Released by a cam, this lever strikes up to 10 g of treats off a platform curved at 123 mm about its pivot axis, the datum here, with x to the right from the case's middle. It hangs in 4.2 mm bearings, 5 wide, at x −63.5 and −30; a ramp 2.6 mm wide pushes it back 12.5° at x −33.5, 53 mm below; a spring loop of 0.5 mm wire pulls it forward at x 0.5, 107 below, with 4.1 N when cocked; and pads in the axis plane stop it at x −55, 86 below, and x −9.5, 95 below, with up to 80 and 50 N. It must pass round a cup of 30.4 mm radius centred at x −7, 52 below, keep a window from x −55.8 to −13.2 nearly shut, and put a flag in a 5 mm light slot at x 25, 98 below; 30,000 yearly.

The arm should be light to throw fast and stiff to stop cleanly, so it is injection-moulded PA6-GF30. A 2.4 mm web with ribs 7.5 mm deep and diagonal braces forms an L, which passes left of the cup and under it.

The striking face is the front of a hollow hood with 2 mm walls. The hood stays in the window through the whole swing. The face leans so that it stands upright when cocked, and its lip clears the platform by just over 1 mm, which leaves room for the nylon to swell.

The ramp's force is 4.1 × 107 / 53 = 8.3 N. A nose of 1.5 mm radius takes it across the ramp's full width.

The 4 mm pins, the light flag, 1.8 mm thick, and a headed stud for the spring's loop are moulded on, so nothing has to be fitted to the arm.

The model, in build123d:

```python
"""Ejector arm. The origin lies on the pivot axis at the case's middle, X to the right, Z forward along the ram. At rest in the case the arm is turned by -10 degrees about X, so that its web hangs upright."""

import math
from functools import cache
from build123d import *

WIDTH, HEIGHT, DEPTH = 150, 233, 107.5
GAP = 0.3  # between mouldings that slide past each other
WALL = 2
DRUM_AT = (-7, 86)
RAMP_R = (25.2, 27.8)
PIVOT_Y = 138
ARM_LEAN = 10
PIVOT_X = (-63.5, -30)
PIVOT_D = 4
CAP_W = 5
WEB, ARM_RIB, ARM_BACK = 2.4, 7.5, -28
ARM_LEG_X, ARM_LEG_Y, ARM_BAR_Y = -39, (-30, -68), (-85, -100)
RAM_X, RAM_TOP, RAM_HEEL, RAM_LIP, FACE_LEAN = (-55, -14), -97.8, -108, (11.5, -121.3), 3  # cocked, the face stands upright
NOSE_DOWN, NOSE_R, NOSE_TAIL = 53, 1.5, 5
SPRING_AT = (0.5, 31)
STUD_D, STUD_HEAD = 3.4, 5.2  # for the spring's loops
FLAG_AT, FLAG = (25, -97.5), (1.8, 4, 8)


def tan(angle):
    return math.tan(math.radians(angle))


WEB_FACE = Rot(ARM_LEAN, 0, 0)  # the front face of the arm's web, in the arm's frame


def patch(x, y, radius=0):
    """A rectangle from x[0] to x[1] and from y[0] to y[1]."""
    with BuildSketch() as outline:
        with Locations((sum(x) / 2, sum(y) / 2)):
            Rectangle(abs(x[1] - x[0]), abs(y[1] - y[0]))
        if radius:
            fillet(outline.vertices(), radius)
    return outline.sketch


def figure(points, radius=0):
    with BuildSketch() as outline:
        with BuildLine():
            Polyline(*points, close=True)
        make_face()
        if radius:
            fillet(outline.vertices(), radius)
    return outline.sketch


def grown(sketch, amount):
    with BuildSketch() as outline:
        for face in sketch.faces():
            add(Face(face.outer_wire().offset_2d(amount, kind=Kind.INTERSECTION)) if amount else face)
    return outline.sketch


def drafted(sketch, start, end, draft=1):
    """The sketch at depth start, extruded to depth end. It narrows on the way by the draft, or widens by a negative one."""
    if draft < 0:
        return drafted(grown(sketch, abs(end - start) * tan(-draft)), end, start, -draft)
    with BuildPart() as prism:
        extrude(sketch, abs(end - start), dir=(0, 0, 1), taper=draft)
        if end < start:
            mirror(about=Plane.XY, mode=Mode.REPLACE)
    return prism.part.moved(Pos(0, 0, start))


def across(sketch, x=(-WIDTH, WIDTH)):
    """A side view, drawn in depth and height, extruded from x[0] to x[1]."""
    with BuildPart() as prism:
        extrude(Plane.ZY.offset(-x[0]) * sketch, x[1] - x[0], dir=(1, 0, 0))
    return prism.part


def spring_stud(length):
    """Hangs along -Y. The spring's loop goes over its head, and lies in the groove between head and collar, at the origin."""
    neck, head = STUD_D / 2, STUD_HEAD / 2
    with BuildPart() as stud:
        with BuildSketch():
            with BuildLine():
                Polyline((0, -3), (0, length), (neck, length), (neck, 2.2), (head, 1.6), (head, 1), (neck, 0.4), (neck, -0.4), (head, -1), (head, -1.5))
                TangentArc((0, -3), (head, -1.5), tangent=(1, 0))
            make_face()
        revolve(axis=Axis.Y)
    return stud.part


def arm_outline():
    """An L round the cam's cup: pivot bar, leg and foot."""
    left, right, end = PIVOT_X[0] + CAP_W / 2 + GAP, PIVOT_X[1] - CAP_W / 2 - GAP, FLAG_AT[0] + 2.5
    (hip, knee), (top, under) = ARM_LEG_Y, ARM_BAR_Y
    return figure([(left, PIVOT_D), (left, under + 6), (left + 4, under), (end, under), (end, under + 7), (SPRING_AT[0], top), (ARM_LEG_X + 15, top), (ARM_LEG_X, knee), (ARM_LEG_X, hip),
                   (right, -2 * PIVOT_D), (right, PIVOT_D)])


def web_layer(start, end):
    """All that lies between those depths behind the web's front face."""
    return drafted(patch((-WIDTH, WIDTH), (-HEIGHT, HEIGHT)), -start, -end, 0).moved(WEB_FACE)


def behind_arm():
    """Behind the web's front face, and under the ram's cheeks."""
    top, heel = ((y * tan(ARM_LEAN), y) for y in (HEIGHT, RAM_HEEL))
    return across(figure([top, heel, RAM_LIP, (2 * RAM_LIP[0], -HEIGHT), (-DEPTH, -HEIGHT), (-DEPTH, HEIGHT)]))


def ram(inset):
    """The hood whose face strikes the treats. Its top follows the swing, and so keeps the motor plate's window shut."""
    with BuildPart() as hood:
        add(drafted(grown(patch(RAM_X, (RAM_LIP[1] - 10, RAM_TOP), 2.5), -inset), ARM_BACK, RAM_LIP[0] + 2, 0.5))
        split(bisect_by=Plane(Location((0, RAM_LIP[1], RAM_LIP[0]), (-FACE_LEAN, 0, 0))).offset(-inset), keep=Keep.BOTTOM)
    return hood.part


@cache
def make_ejector_arm():
    left, right, (top, under) = PIVOT_X[0] + CAP_W, ARM_LEG_X - 1.5, ARM_BAR_Y
    braces = [(PIVOT_X[1] - CAP_W, 1), (left, -14), (right, -32), (left, -50), (right, -68), (left, -86), (ARM_LEG_X, under + 1.5), (ARM_LEG_X + 18, top - 1.5), (SPRING_AT[0], under + 1.5)]
    with BuildPart() as pockets:
        add(drafted(grown(arm_outline(), -WALL), ARM_BACK, 1, 0.6))
        add(web_layer(WEB, 2 * ARM_RIB), mode=Mode.INTERSECT)
        for start, end in zip(braces, braces[1:]):
            with BuildSketch(mode=Mode.PRIVATE) as brace:
                SlotArc(Edge.make_line(start, end), 2)
            add(drafted(brace.sketch, 1, ARM_BACK, 0.6), mode=Mode.SUBTRACT)
    with BuildPart() as hood:
        add(ram(0))
        add(behind_arm(), mode=Mode.SUBTRACT)
    with BuildPart() as nose:  # round along the ramp's run, so that it bears on the ramp's whole width
        with BuildSketch(Plane.ZY.offset(-ARM_LEG_X + 1)):
            with Locations((0, -NOSE_DOWN)):
                Circle(NOSE_R)
                Polygon((0, NOSE_R), (-NOSE_TAIL, 0.3), (-NOSE_TAIL, -1), (0, -NOSE_R), align=None)
        extrude(amount=ARM_LEG_X - 1 - DRUM_AT[0] + RAMP_R[0] - 0.6)
    with BuildPart() as arm:
        add([drafted(outline, 1, ARM_BACK, 0.6) for outline in (arm_outline(), patch(RAM_X, (RAM_HEEL, top - 5)))])
        add(web_layer(0, ARM_RIB), mode=Mode.INTERSECT)
        add(hood.part)
        add([pockets.part, ram(WALL)], mode=Mode.SUBTRACT)
        add([nose.part.moved(WEB_FACE), spring_stud(8).moved(WEB_FACE * Pos(SPRING_AT[0], SPRING_AT[1] - PIVOT_Y))])
        for x, side in zip(PIVOT_X, (1, -1)):
            with BuildPart() as pivot:
                with Locations((x + side, 0, 0)):
                    Cylinder(PIVOT_D / 2, CAP_W + 3, rotation=(0, 90, 0))
                chamfer(pivot.edges().filter_by(GeomType.CIRCLE), 0.4)
        root = FLAG_AT[1] * tan(ARM_LEAN)
        add(drafted(patch((FLAG_AT[0] - FLAG[0] / 2, FLAG_AT[0] + FLAG[0] / 2), (FLAG_AT[1] - FLAG[1] / 2, FLAG_AT[1] + FLAG[1] / 2)), root - 1, root + FLAG[2]))
    return arm.part


result = make_ejector_arm()
```
